Sizes in mm, from the disc's front face and axis. 200 a year.

- Carries a lathe turret's 16 radial VDI 30 holders: heads 68 round, shanks 30 × 55, seats 190 from the axis, shank axes at 52.5.
- A 20 mm toothed wedge, drawn in from the front by an M8 screw, clamps each.
- Two 8 mm pins at each station, 6 from the disc's front and back, stand 9 proud of the seat. Each corner between two seats has an M12 thread, at 82.5.
- Inside, a standing guide ring, 266 across, takes the holders' tangs and surrounds the tool drive.
- Behind, at 106: shaft flange 180 across, 136 pilot, eight M10, two 10 mm dowels on a 160 circle.
- Around the flange: a 200 bore, with a lip seal from 112, and a V-ring whose lip rubs at 260.
- A coolant bush (20 bar) presses behind, 112 out, 16 above the working station's axis; a 14 mm pin at 77.5 feeds the holder.
- Front cover: six M5 on a 288 circle.
- Load: 9.7 kN, tangential, at any seat. Chips and flood coolant.

Sixteen seats must agree with each other, so flats and station bores are milled from one zero on the five-axis machine. The blank is a forged 42CrMo4 ring, bought quenched and tempered, and turned first.

Flats at 380 across are 380 × tan 11.25° = 75.6 mm wide, enough for a 68 head. The 270 cavity leaves 190 − 135 = 55 of wall. That supports the whole shank, lets the tang out, and clears the guide ring by 2 a side.

An 18 mm web at the back takes the shaft's screws. Their heads sink 7 into it, away from the tool drive.

The wedge bores enter from the front at 20° and break into the station bores.

Each station has its own coolant drilling from the back, so the bush feeds only the one in front of it. The back is ground for bush and V-ring. A collar, 199 across and 5 high, runs in the 200 bore and shields the lip seal from chips.

The part in FreeCAD (millimetres):

```python
"""Tool disc. Here z runs rearward from the front face, the working station lies on +x, and the turret's up is -y."""

import math
import FreeCAD as App
import Part
from FreeCAD import Vector

EDGE_BREAK = 0.5  # on the disc's edges
DOWEL_L = {6: 20, 8: 20, 10: 24}
PITCH = {3: 0.5, 4: 0.7, 5: 0.8, 6: 1, 8: 1.25, 10: 1.5, 12: 1.75}
CLEAR = {3: 3.4, 4: 4.5, 5: 5.5, 6: 6.6, 8: 9, 10: 11}
SINK = {5: 9.5, 6: 11, 8: 14, 10: 17}
RIGHT = Vector(1, 0, 0)
REAR = Vector(0, 1, 0)
UP = Vector(0, 0, 1)
DOWN = Vector(0, 0, -1)
STATIONS, DISC_AF, DISC_W, LAND_W, LAND_STEP = 16, 380, 106, 78, 1
STATION_Y, CAVITY_D, WEB_Y = 52.5, 270, 88
SHANK_D = 30
SHANK_L = 55
PIN_D, PIN_L, PIN_EDGE, PIN_PROUD = 8, DOWEL_L[8], 6, 9  # the pins stand near the disc's faces, so their fit is light: H6/m6, with retaining compound
PIN_YS = (PIN_EDGE - STATION_Y, DISC_W - PIN_EDGE - STATION_Y)  # from a station's axis
CLAMP_D, CLAMP_X, CLAMP_DEPTH, CLAMP_ANGLE, CLAMP_BORE_L = 20, -40, 29.5, 20, 72
WEDGE_OFF = 1.2
LEAD_IN = 0.8
SHANK_BORE_L, CLAMP_LEAD, WEDGE_TAP = SHANK_L + 3, 5, (8, 16)  # a tap is thread and depth
CLAMP_BORES = [(CLAMP_D + 2 * LEAD_IN, 2 * CLAMP_LEAD), (CLAMP_D, CLAMP_BORE_L + CLAMP_LEAD)]  # the wedge's O-ring passes the slanted mouth freely
CORNER_HOLE_Y, CORNER_TAP, CORNER_SINK = 82.5, (12, 16), 2  # the countersink just reaches the flats beside the corner
COOLANT_D, COOLANT_OFF, COOLANT_R = 6, 16, 112
NOZZLE_TAP, NOZZLE_L, NOZZLE_INLET = (8, 13), DISC_AF / 2 - COOLANT_R + 4, (5.5, 6)
FEED_Y = 25
FEED_D = 14
FEED_DEEP = 4
LINK_D, LINK_OFF, LINK_SLOPE, LINK_START = 5.5, 1.5, 45, (6, 7.5)  # the drilling from the 14 mm coolant pin's seat to the radial one, and its spot face
DISC_PILOT, DISC_PCD, DISC_SINK = 136, 160, 7
COVER_PCD = 288
COVER_TAP = (5, 12)
COLLAR_ID, COLLAR_OD, COLLAR_H = 184, 199, 5  # on the disc's back: a labyrinth in the seal's bore


def shift(x, y, z):
    return App.Placement(Vector(x, y, z), App.Rotation())


def turn(axis, angle):
    return App.Placement(Vector(), App.Rotation(axis, angle))


def spot(at, out):
    """A place on a face, its z pointing out of the metal."""
    return App.Placement(Vector(*at), App.Rotation(UP, out))


def circle(pcd, count, start=0, z=0, out=DOWN):
    """Places on a bolt circle of a round piece; DOWN is its front."""
    return [turn(UP, start + 360 * k / count) * spot((pcd / 2, 0, z), out) for k in range(count)]


def sunk(places, depth):
    return [place * shift(0, 0, -depth) for place in places]


FLAT = App.Placement(Vector(DISC_AF / 2, 0, STATION_Y), App.Rotation(REAR, UP, RIGHT, "ZXY"))
FLATS = [turn(UP, 360 * k / STATIONS) * FLAT for k in range(STATIONS)]
CLAMP_MOUTH = shift(CLAMP_X, -STATION_Y, -CLAMP_DEPTH) * turn(UP, -CLAMP_ANGLE) * turn(RIGHT, 90)  # from a station's face
CLAMP_MOUTHS = [flat * CLAMP_MOUTH for flat in FLATS]
WEDGE_SCREW = shift(-WEDGE_OFF, 0, 0)
WEDGE_THREADS = [place * WEDGE_SCREW for place in sunk(CLAMP_MOUTHS, CLAMP_BORE_L)]
PIN_SEATS = [flat * shift(0, y, 0) for flat in FLATS for y in PIN_YS]
CORNER_HOLES = [turn(UP, 360 * (k + 0.5) / STATIONS) * spot((DISC_AF / 2 / math.cos(math.pi / STATIONS) + 0.5, 0, CORNER_HOLE_Y), RIGHT) for k in range(STATIONS)]
NOZZLES = [flat * shift(-COOLANT_OFF, PIN_YS[1], 0) for flat in FLATS]
NOZZLE_INLETS = [flat * spot((-COOLANT_OFF, DISC_W - STATION_Y, COOLANT_R - DISC_AF / 2), REAR) for flat in FLATS]
FEEDS, LINK_WAY = [flat * shift(0, FEED_Y, 0) for flat in FLATS], Vector(-COOLANT_OFF, PIN_YS[1] - FEED_Y, 0)
LINK = App.Placement(Vector(0, 0, -FEED_DEEP), App.Rotation(RIGHT, LINK_WAY)) * shift(LINK_OFF, 0, 0) * turn(REAR, -LINK_SLOPE)
LINKS = sunk([feed * LINK for feed in FEEDS], -FEED_DEEP)
LINK_L = FEED_DEEP + (LINK_WAY.Length - LINK_OFF) / math.sin(math.radians(LINK_SLOPE))
DISC_BOLTS, DISC_DOWELS = (DISC_PCD, 8, 22.5), (DISC_PCD, 2, 0)
COVER_BOLTS = (COVER_PCD, 6, 0)


def turned(*rows):
    """Revolves a closed half section of (diameter, z) about z; a third number chamfers that corner."""
    at, edges, points = [Vector(row[0] / 2, 0, row[1]) for row in rows], [sum(row[2:]) for row in rows], []
    for k, edge in enumerate(edges):
        points += [at[k] + (at[n % len(at)] - at[k]).normalize() * edge for n in (k - 1, k + 1)] if edge > 0 else [at[k]]
    return Part.Face(Part.makePolygon(points + points[:1])).revolve(Vector(), UP, 360)


def placed(tool, places):
    return [tool.transformed(place.toMatrix()) for place in places]


def drill(places, *steps, point=True):
    """Stepped holes of (diameter, depth); the last step ends in the drill's point."""
    rows, top = [(0, 0)], 0
    for d, depth in steps:
        rows, top = rows + [(d, -top), (d, -depth)], depth
    return placed(turned(*rows, (0, -top - 0.3 * steps[-1][0] * point)), places)


def bore(places, *steps):
    return drill(places, *steps, point=False)


def tap(places, d, depth):
    return drill(places, (d, depth), (round(d - PITCH[d] + 0.01, 1), depth + 3 * PITCH[d]))


def lead_in(places, d, edge=LEAD_IN):
    """Chamfers a bore's mouth, for an O-ring or to break its edge."""
    return placed(turned((0, 0), (d + 2 * edge, 0), (d - 2, -edge - 1), (0, -edge - 1)), places)


def counterbore(places, d, sink, depth):
    return placed(turned((0, 0), (SINK[d], 0), (SINK[d], -sink), (CLEAR[d], -sink), (CLEAR[d], -depth), (0, -depth)), places)


rims = []
for af, z, width in ((DISC_AF - 2 * LAND_STEP, 0, DISC_W), (DISC_AF, STATION_Y - LAND_W / 2, LAND_W)):
    radius = af / 2 / math.cos(math.pi / STATIONS)
    angles = [2 * math.pi * (k + 0.5) / STATIONS for k in range(STATIONS)]
    corners = [Vector(radius * math.cos(a), radius * math.sin(a), z) for a in angles]
    rim = Part.Face(Part.makePolygon(corners + corners[:1])).extrude(Vector(0, 0, width))
    rims.append(rim.makeChamfer(EDGE_BREAK, [e for e in rim.Edges if e.BoundBox.ZLength < 0.1]))
disc = rims[0].fuse(rims[1]).removeSplitter()
disc = disc.cut(turned((0, 0), (CAVITY_D + 1.5, 0), (CAVITY_D, 2), (CAVITY_D, WEB_Y, 2), (DISC_PILOT, WEB_Y), (DISC_PILOT, DISC_W - 1), (DISC_PILOT + 2, DISC_W), (0, DISC_W)))
disc = disc.fuse(turned((COLLAR_ID, DISC_W), (COLLAR_OD, DISC_W), (COLLAR_OD, DISC_W + COLLAR_H, 0.5), (COLLAR_ID, DISC_W + COLLAR_H, 0.5))).removeSplitter()

for tools in (
    bore(FLATS, (SHANK_D, SHANK_BORE_L)),
    lead_in(FLATS, SHANK_D),
    bore(sunk(CLAMP_MOUTHS, -CLAMP_LEAD), *CLAMP_BORES),
    lead_in(sunk(CLAMP_MOUTHS, CLAMP_LEAD), CLAMP_D),
    tap(WEDGE_THREADS, *WEDGE_TAP),
    bore(PIN_SEATS, (PIN_D, PIN_L - PIN_PROUD)),
    tap(CORNER_HOLES, *CORNER_TAP),
    lead_in(CORNER_HOLES, CORNER_TAP[0], CORNER_SINK),
    tap(NOZZLES, *NOZZLE_TAP),  # plugged, or for a coolant pipe
    lead_in(sunk(NOZZLES, LAND_STEP), NOZZLE_TAP[0], EDGE_BREAK),
    drill(NOZZLES, (COOLANT_D, NOZZLE_L)),
    drill(NOZZLE_INLETS, NOZZLE_INLET),
    bore(FEEDS, (FEED_D, FEED_DEEP)),
    drill(LINKS, LINK_START, (LINK_D, LINK_L)),
    counterbore(circle(*DISC_BOLTS, WEB_Y), 10, DISC_SINK, DISC_W - WEB_Y),
    bore(circle(*DISC_DOWELS, WEB_Y), (10, DISC_W - WEB_Y)),
    tap(circle(*COVER_BOLTS), *COVER_TAP),
):
    disc = disc.cut(tools).removeSplitter()

result = disc
Part.show(result)
```
